- Catches rain that gets through the joint between a robot's front and rear covers, on the right half, and leads it outside.
- Datum: the front cover's rear edge at the joint, with heights from the deck's top. The rear cover begins 0.6 mm behind this edge.
- The covers' inner faces run from the crown in the middle, down a step to an antenna shelf about 98 mm up, then down the flank to the deck.
- Rear cover: stays on, and can be bonded to.
- Front cover: lifts off for service. It presses a foam strip, 7 mm wide and 5 mm thick, to 3 mm.
- A matching gutter joins it at the crown.
- A bracket stands 26 mm behind the joint.
- Hidden, wet, 0 to 60 °C. 150 a year.

The gutter must follow a double-curved inner face with a step in it. Printed PA12 takes that shape directly, and at 150 a year no tool would pay.

Its section is a strip 22 mm wide and 6 mm thick with a rebate. The rear 9 mm keeps the full thickness and is bonded under the rear cover. The front 7 mm lies 3 mm lower and carries the foam, so the front cover seals simply by being screwed down.

Between them runs a channel, 6 mm wide and 3 mm deep, directly under the joint. Water follows it down the flank to a sill that closes the channel just above the deck, and there it leaves through the joint. The strip ends 0.5 mm above the deck, so it never rests on it.

The model, in CadQuery:

```python
"""Right gutter. The origin is the robot's, not the joint: the front cover's rear edge lies at y = 168 and the deck's top at z = 364.
The nose points to -y, the robot's right is -x, and the crown's middle is at x = 0."""

import math
import cadquery as cq

MAST_Y = 250
WALL = 2.5
SEAM_Z = 360
SEAM_DRAFT = 3
SPLIT_Y = 168
SPLIT_GAP = 0.6
GUTTER_YS, GUTTER_DEPTH, GUTTER_T, GUTTER_SILL = (159, 166, 172, 181), 3, 3, 3  # front edge, channel from and to, rear edge
SEAM = [(0, -421, 393, 15), (55, -420, 394, 15), (105, -417, 396, 16), (136, -411, 398, 18), (163, -392, 396, 19), (194, -360, 386, 19),
        (222, -327, 375, 20), (237, -294, 371, 20), (245, -240, 370, 19), (251, -170, 372, 17), (257, -70, 385, 14), (261, 50, 440, 10),
        (263, SPLIT_Y + SPLIT_GAP / 2, 500, 8), (263, 270, 530, 8), (260, 345, 540, 8), (243, 398, 540, 8), (198, 425, 540, 8), (110, 433, 540, 8), (0, 435, 540, 8)]
SEAM_PLAN, SPINE_Y = [row[:2] for row in SEAM], 190
CROWN_FOOT = 330
CROWN = [(-450, 250, 446, 6, 1.1), (-400, 253, 459, 5.4, 1.1), (-320, 260, 481, 4.4, 1.12), (-200, 266, 507, 3.9, 1.2), (-60, 257, 525, 3.7, 1.55),
         (100, 249, 535, 3.5, 2), (240, 247, 537, 3.4, 2.3), (320, 245, 534, 3.6, 2.7), (375, 240, 528, 3.9, 3.2), (408, 230, 518, 4, 3.4),
         (428, 214, 500, 4, 3.4), (445, 184, 464, 4, 3.4)]
HAUNCH_X, HAUNCH_Y, HAUNCH_R = 260, (-230, 414), 80  # the crease along the flanks: half width, ends, corner radius
HAUNCH_Z, HAUNCH_RISE, HAUNCH_LEAN = 377, 6, 52  # its height at y = 0, its angle of rise, the lean of the ledge above it
ROOF_PLAN, ROOF_RISE = [(0, -152), (40, -148), (64, -130), (74, -80), (76, 0), (72, 90), (58, 170), (35, 215), (0, 225)], 3
PAD_Z = 542
SHELF, SHELF_Z = [(172, 215), (172, 332), (262, 402), (262, 92)], 465
ROOF_R = 6
POCKET_R = 5
DECK_TOP = 364
PLINTH = (152, 136, 20)


def tan(degrees):
    return math.tan(math.radians(degrees))


def brick(xs, ys, zs):
    return cq.Workplane().box(xs[1] - xs[0], ys[1] - ys[0], zs[1] - zs[0], centered=False).translate((xs[0], ys[0], zs[0]))


def rounded(points, radius):
    """A closed outline through the points, with round corners."""
    face = cq.Face.makeFromWires(cq.Wire.makePolygon([cq.Vector(x, y, 0) for x, y in points], close=True))
    return face.fillet2D(radius, face.Vertices()).outerWire()


def rounded_rect(xs, ys, radius):
    return rounded([(xs[0], ys[0]), (xs[1], ys[0]), (xs[1], ys[1]), (xs[0], ys[1])], radius)


def ring(half, z, inset=0.0, spine=SPINE_Y):
    """A closed plan outline at height z from its left half, drawn in toward the middle line by one inset, or by one for each point. It starts between the covers."""
    insets = inset if isinstance(inset, list) else [inset] * len(half)
    side = [cq.Vector(x, y, z) - cq.Vector(x, y - max(-spine, min(spine, y)), 0).normalized() * step for (x, y), step in zip(half, insets)]
    start = min(range(len(half)), key=lambda k: abs(half[k][1] - SPLIT_Y))
    return side[start:] + [cq.Vector(-p.x, p.y, z) for p in side[-2:0:-1]] + side[:start]


def hoop(row, along):
    """A closed spline through the points of a ring."""
    tangent = (row[1] - row[-1]) * (1 / (1 + along[1] - along[-2]))
    return cq.Edge.makeSpline(row + row[:1], tangents=[tangent, tangent], parameters=along, scale=False)


def arch(y, half, top, across, upward, lift=0.0):
    """One arch of the crown, as points at even steps from its left foot to its right."""
    fine = [cq.Vector(half * math.cos(t) ** (2 / across), y, CROWN_FOOT + (top + lift - CROWN_FOOT) * math.sin(t) ** (2 / upward))
            for t in (math.pi / 2 * (1 - (1 - k / 300) ** 2) for k in range(300))] + [cq.Vector(0, y, top + lift)]
    run = [0.0]
    for a, b in zip(fine, fine[1:]):
        run.append(run[-1] + (b - a).Length)
    side = []
    for goal in (run[-1] * k / 10 for k in range(10)):
        i = max(k for k, s in enumerate(run) if s <= goal)
        side.append(fine[i] + (fine[i + 1] - fine[i]) * ((goal - run[i]) / (run[i + 1] - run[i])))
    return side + [fine[-1]] + [cq.Vector(-p.x, p.y, p.z) for p in side[::-1]]


def spaced(points, closed):
    """Spline parameters that follow the distances between the points."""
    run = [0.0]
    for a, b in zip(points, points[1:] + points[:1] * closed):
        run.append(run[-1] + (b - a).Length)
    return [s / run[-1] for s in run]


def lofted(rows, wall, closed=True):
    """A smooth solid through rows of points, or the room that lies one wall inside it. Open rows are closed by a line."""
    def heading(line, k, wraps):
        before, after = (line[k - 1], line[(k + 1) % len(line)]) if wraps else (line[max(k - 1, 0)], line[min(k + 1, len(line) - 1)])
        return sum((step.normalized() for step in (line[k] - before, after - line[k]) if step.Length), cq.Vector())

    along, ribs = spaced(rows[len(rows) // 2], closed), list(zip(*rows))
    normals = [[heading(row, j, closed).cross(heading(ribs[j], i, False)).normalized() for j in range(len(row))] for i, row in enumerate(rows)]
    middle = sum((p for row in rows for p in row), cq.Vector()) * (1 / (len(rows) * len(ribs)))
    inward = math.copysign(wall, sum(n.dot(middle - p) for row, ns in zip(rows, normals) for p, n in zip(row, ns)))
    for k in (0, -1):  # the two end rows stay flat
        flat = (rows[k][3] - rows[k][0]).cross(rows[k][9] - rows[k][0]).normalized()
        shift = flat * (sum(n.dot(flat) for n in normals[k]) / len(ribs))
        normals[k] = [shift + (n - flat * n.dot(flat)) * ((1 - n.dot(shift)) / (1 - n.dot(flat) ** 2)) for n in normals[k]]
    rows = [[p + n * inward for p, n in zip(row, ns)] for row, ns in zip(rows, normals)]
    wires = [cq.Wire.assembleEdges([hoop(row, along)] if closed else
                                   [cq.Edge.makeSpline(row, parameters=along), cq.Edge.makeLine(row[-1], row[0])]) for row in rows]
    return cq.Workplane(obj=cq.Solid.makeLoft(wires))


def between(rows, count):
    """Rows at even steps on a smooth curve through the given ones."""
    knots = spaced([cq.Vector(*row[:3]) for row in rows], False)
    lines = [cq.Edge.makeSpline([cq.Vector(1000 * s, row[i], 0) for s, row in zip(knots, rows)], parameters=knots) for i in range(len(rows[0]))]
    return [tuple(line.positionAt(k / (count - 1), mode="parameter").y for line in lines) for k in range(count)]


def crown(wall, lift=0.0):
    return lofted([arch(*row, lift) for row in between(CROWN, 34)], wall, closed=False)


def drafted(outline, z, down, up, lean, wall=0.0):
    """A body that has the outline at height z and narrows upward by lean; wall takes that much off its sides."""
    foot = outline.offset2D(down * tan(lean) - wall / math.cos(math.radians(lean)))
    return cq.Workplane().newObject(foot).toPending().extrude(down + up, taper=lean).translate((0, 0, z - down))


def belt(wall):
    return lofted([ring(SEAM_PLAN, z, (z - SEAM_Z) * tan(SEAM_DRAFT)) for z in (344, 560)], wall)


def upper_form(wall):
    """The covers' outside without pockets, or the room one wall inside it."""
    facets = lofted([ring(SEAM_PLAN, z, [(z - begins) * tan(lean) for *_, begins, lean in SEAM]) for z in (338, 565)], wall)
    roof = lofted([ring(ROOF_PLAN, 500, -25, 90), ring(ROOF_PLAN, 550, 15, 90)], wall)
    ledge = drafted(rounded_rect((-HAUNCH_X, HAUNCH_X), HAUNCH_Y, HAUNCH_R), 0, 90, 45, HAUNCH_LEAN, wall)
    haunch = ledge.rotate((0, 0, 0), (1, 0, 0), HAUNCH_RISE).translate((0, 0, HAUNCH_Z))
    panel = crown(wall, ROOF_RISE).intersect(roof)
    if wall < ROOF_R - 1:
        panel = panel.faces(">Z").edges().fillet(ROOF_R - wall)
    return crown(wall).union(haunch).intersect(belt(wall)).intersect(facets).union(panel)


def shelf(wall):
    """The left one of the pockets in which the antennas stand: open upward, its sides lean out."""
    return drafted(rounded(SHELF, 24), 0, 90, wall, 12, -wall).mirror("XY").translate((0, 0, SHELF_Z))


def upper_skin(wall):
    """The covers' outside with the mast's pad and the left shelf, or the room one wall inside it."""
    half_x, half_y = (PLINTH[0] - 10) / 2, (PLINTH[1] - 10) / 2
    pad = drafted(rounded_rect((-half_x, half_x), (MAST_Y - half_y, MAST_Y + half_y), PLINTH[2]), PAD_Z, 14, -wall, 50, wall)
    pocket = shelf(wall)
    sides, own_edges = pocket.faces().vals(), pocket.edges().vals()

    def on_rim(edge):
        """Whether the edge lies on the pocket's faces without being one of the pocket's own."""
        middle = cq.Vertex.makeVertex(*edge.positionAt(0.5).toTuple())
        return min(middle.distance(side) for side in sides) < 0.01 < min(middle.distance(own) for own in own_edges)

    return upper_form(wall).union(pad).cut(pocket).edges().filter(on_rim).fillet(POCKET_R - wall)


def under_joint(depth):
    """The room that lies that far under the covers' inner face, where the two meet."""
    wall = WALL + depth
    room = brick((-300, 300), (GUTTER_YS[0] - 2, GUTTER_YS[-1] + 2), (DECK_TOP - 2, 600))
    if depth:
        return upper_form(wall).intersect(room).cut(shelf(wall))
    return upper_skin(WALL).intersect(room)


def make_left_gutter():
    """Bonded under the rear cover with an elastic adhesive, and to its fellow at the crown. It laps under the front cover and carries its seal;
    the channel behind the seal leads what passes the joint down to a sill, and out at the foot of the joint."""
    (front, seal, land, rear), xs = GUTTER_YS, (0, 300)
    strip = (
        under_joint(0)
        .intersect(brick(xs, (front, rear), (DECK_TOP + 0.5, 600)))
        .cut(under_joint(GUTTER_DEPTH + GUTTER_T))
    )
    rebate = (
        brick((-1, 301), (front - 1, seal), (DECK_TOP, 601))
        .union(brick((-1, 301), (seal, land), (DECK_TOP + GUTTER_SILL, 601)))
        .cut(under_joint(GUTTER_DEPTH))
    )
    return strip.cut(rebate)


result = make_left_gutter().mirror("YZ")
```
